Two capacitors lie in a shallow steel box on top of a compressor motor. The box needs a removable cover that keeps out splashes and can be opened for service.

Sizes are from the centre of the box's opening and the top of its flange.

1. The opening is 173.4 × 115.4 mm between its walls. The flange round it measures 188.4 × 128.4 mm outside.
2. Four threaded M4 necks, 1.3 mm high, stand on the flange at x = ±90, y = ±60. They carry the cover and take screws with 9.8 mm heads.
3. A foam gasket 2 mm thick lies on the flange, between 178 × 120 mm and 187.4 × 127.4 mm. The cover presses it down to the necks' height.
4. The capacitors' steel clips rise 9.5 mm above the flange, centred at x = ±60.5.
5. The motor's limits allow 36.5 mm above the flange and 215 mm of width.
6. Protection is IP44, in a workshop.
7. Volume: 50,000 a year.

A flat cover would lie 1.3 mm above the flange, but the capacitor clips rise 9.5 mm. The lid therefore has a raised pan, 9 mm high. Its inside stands 10.3 mm above the flange and clears the clips by 0.8 mm.

I draw it from 0.8 mm DC01 steel and paint it black against rust. The pan's walls lean by 10° and its top edge is rounded by 3 mm, which eases the draw. Its corners have a 12 mm radius. Square corners would come within 4.3 mm of the screws' centres, and the heads need 4.9 mm.

The flange presses the gasket from 2 to 1.3 mm, about a third. The screws stand up to 180 mm apart, so the foam could bow a plain sheet between them. The pan's wall on one side of the flange and a turned-down lip on the other stiffen it.

The lip has 0.5 mm of play a side round the box's flange and hangs 1.5 mm below its top, so splashes do not strike the gasket directly. The lid measures 191 × 131 mm. Its four 4.5 mm holes are pierced after drawing.

The part in CadQuery (millimetres):

```python
"""Lid."""

import cadquery as cq

SHEET = 0.8
LID_W, LID_D, LID_LIP, PAN_W, PAN_D, PAN_H, LID_SCREW_X, LID_SCREW_Y = 191, 131, 3.6, 173, 115, 9, 90, 60
M4_HOLE = 4.5
LID_SCREWS = [(i * LID_SCREW_X, j * LID_SCREW_Y) for i in (-1, 1) for j in (-1, 1)]


def lid_form():
    """z = 0 is the top of the lid's own flange, 2.1 mm above the top of the box's flange."""
    flange = (
        cq.Workplane("XY")
        .placeSketch(cq.Sketch().rect(LID_W, LID_D).vertices().fillet(5))
        .extrude(-LID_LIP)
    )
    pan = (
        cq.Workplane("XY")
        .placeSketch(cq.Sketch().rect(PAN_W, PAN_D).vertices().fillet(12))
        .extrude(PAN_H, taper=10)
    )
    form = flange.union(pan).faces(">Z").edges().fillet(3)
    return form.edges().filter(lambda e: abs(e.Center().z) < 1e-4).fillet(1.6)


lid = lid_form().faces("<Z").shell(-SHEET)
screw_holes = (
    cq.Workplane("XY")
    .pushPoints(LID_SCREWS)
    .circle(M4_HOLE / 2)
    .extrude(LID_LIP, both=True)
)

result = lid.cut(screw_holes)
```
